Design the carrier for a robotic mower's cutter motor. It hangs on two forked arms, one above the other, that raise and lower it.

Datum: the motor's mounting face, shaft down, z up, in mm. The motor is 52 across and 62 long, with four M4 threads on a 36 circle and a 22 pilot. Its lead leaves the top and must get out to the front. The arms' inner faces are 64.6 apart; their 6 mm pins cross the centre line at z 83.5 and 107.5, and play there tilts the disc. A blade shield and the lip of a rubber bellows are clamped on from below by the motor's screws.

Everything passes through a 72 hole in the chassis and swings 1.5 forward and back in it. When the shield runs into a root, 110 N act 30 below the datum. The underside is hosed, IPX6. 100,000 a year.

The root sets the load. 110 N at 30 mm below the motor's face is 137.5 mm from the upper pin, and the pins are 24 mm apart, so the lower pin takes 110 x 137.5 / 24 = 630 N. On two bosses with about 4 mm of wall each, that is 630 / (2 x 6 x 4) = 13 MPa, which suits PA6-GF30 well.

The part is a moulded cup, 60 mm across at its foot, with a 3 mm floor and walls that widen slightly upward for release. The pins cross above the motor, so the cup can stay slim enough for the chassis' hole. The bosses are 64 mm over their ends and run between the arms with 0.3 mm on each side. Their holes are moulded small and reamed together, which keeps the disc level.

A groove in the floor takes an O-ring under the motor's face. The lead leaves by a 14 x 20 mm window in front.

The model, in build123d:

```python
"""Motor cup. Here z = 0 is the blades' underside, 30 below the motor's mounting face; the front is -y."""

import math
from build123d import *

WALL = 3.0  # large mouldings
DRAFT = math.tan(math.radians(1))
RIB_DRAFT = math.tan(math.radians(0.6))
CUT_RANGE = (30, 80)
CUP_ENDS = (27, 145)
CUP_D = 60
MOTOR_L = 62
MOTOR_PCD = 36
ARM_X = (32.3, 35.7)
ARM_Z = 168.5
ARM_RISE = 24
PIN_D = 6
LEVEL_CUT = sum(CUT_RANGE) / 2  # the arms lie level here


def polar(r, degrees, about=(0, 0)):
    return about[0] + r * math.cos(math.radians(degrees)), about[1] + r * math.sin(math.radians(degrees))


def outline(corners, grow=0.0, z=0.0):
    """A closed outline through corners (x, y, radius), grown outward."""
    points = [Vector(c[0], c[1], z) for c in corners]
    sense = math.copysign(1, sum(a.X * b.Y - b.X * a.Y for a, b in zip(points, points[1:] + points[:1])))
    runs = []
    for k, (p, corner) in enumerate(zip(points, corners)):
        u, v = (p - points[k - 1]).normalized(), (points[(k + 1) % len(points)] - p).normalized()
        turn = math.atan2(u.cross(v).Z, u.dot(v))
        out = (Vector(u.Y, -u.X) + Vector(v.Y, -v.X)).normalized() * sense
        p = p + out * (grow / math.cos(turn / 2))
        if len(corner) < 3 or not corner[2]:
            runs.append([p])
            continue
        r = max(corner[2] + grow * math.copysign(1, turn * sense), 0.3)
        reach = r * abs(math.tan(turn / 2))
        runs.append([p - u * reach, p + (v - u).normalized() * r * (1 / math.cos(turn / 2) - 1), p + v * reach])
    edges = []
    for run, following in zip(runs, runs[1:] + runs[:1]):
        edges += [Edge.make_three_point_arc(*run)] if len(run) > 1 else []
        edges += [Edge.make_line(run[-1], following[0])] if (run[-1] - following[0]).length > 1e-6 else []
    return Wire(edges)


def rect(x0, x1, y0, y1, r=0):
    return [(x0, y0, r), (x1, y0, r), (x1, y1, r), (x0, y1, r)]


def centred(width, length, r=0, at=(0, 0)):
    return rect(at[0] - width / 2, at[0] + width / 2, at[1] - length / 2, at[1] + length / 2, r)


def prism(corners, z0, z1, draft=0.0, grow=0.0):
    """An outline at z0, drawn to z1; with draft it narrows on the way."""
    if not draft:
        return Solid.extrude(Face(outline(corners, grow, z0)), (0, 0, z1 - z0))
    return Solid.make_loft([outline(corners, grow, z0), outline(corners, grow - draft * abs(z1 - z0), z1)], ruled=True)


def lengthwise(corners, y0, y1, grow=0.0, draft=0.0):
    """A front outline (x, z), drawn along the mower."""
    return prism(corners, -y0, -y1, draft, grow).transform_shape(Plane.XZ.reverse_transform)


def pin(at, way, d, length, draft=0.0):
    """A round post or hole, d across where it starts; with draft it narrows on the way."""
    plane = Plane(at, z_dir=way)
    return Solid.make_cone(d / 2, d / 2 - draft * length, length, plane) if draft else Solid.make_cylinder(d / 2, length, plane)


def post(at, d, z0, z1, draft=RIB_DRAFT):
    return pin((at[0], at[1], z0), (0, 0, math.copysign(1, z1 - z0)), d, abs(z1 - z0), draft)


def turned(profile):
    """A section (r, z, corner radius), revolved about z."""
    return Solid.revolve(Face(outline(profile)).transform_shape(Plane.XZ.reverse_transform), 360, Axis.Z)


def cut(*shapes):
    add(list(shapes), mode=Mode.SUBTRACT)


MOTOR_SCREWS = [polar(MOTOR_PCD / 2, a) for a in (45, 135, 225, 315)]
CUP_PIVOTS = [ARM_Z - LEVEL_CUT + k * ARM_RISE for k in (0, 1)]
CUP_FLOOR = CUP_ENDS[0] + WALL
CUP_WINDOW = MOTOR_L + CUP_FLOOR + 26


def cup_window():
    """The way of the motor's lead."""
    return lengthwise(centred(14, 20, 4, (0, CUP_WINDOW)), -25, -35, draft=-DRAFT)


hole = PIN_D

z0, z1 = CUP_ENDS
with BuildPart() as cup:
    add(post((0, 0), CUP_D, z0, z1, -RIB_DRAFT))
    add([pin((-ARM_X[0] + 0.3, 0, z), (1, 0, 0), 13, 2 * ARM_X[0] - 0.6) for z in CUP_PIVOTS])
    cut(post((0, 0), CUP_D - 2 * WALL + 0.2, CUP_FLOOR, z1, -RIB_DRAFT))
    cut(turned(rect(21.7, 24.4, CUP_FLOOR - 1.5, CUP_FLOOR)))  # takes an O-ring 44 x 2 under the motor's face
    cut(post((0, 0), 22.2, z0, CUP_FLOOR, 0), *(post(at, 4.4, z0, CUP_FLOOR, 0) for at in MOTOR_SCREWS), *(pin((-40, 0, z), (1, 0, 0), hole, 80) for z in CUP_PIVOTS), cup_window())

result = cup.part
```
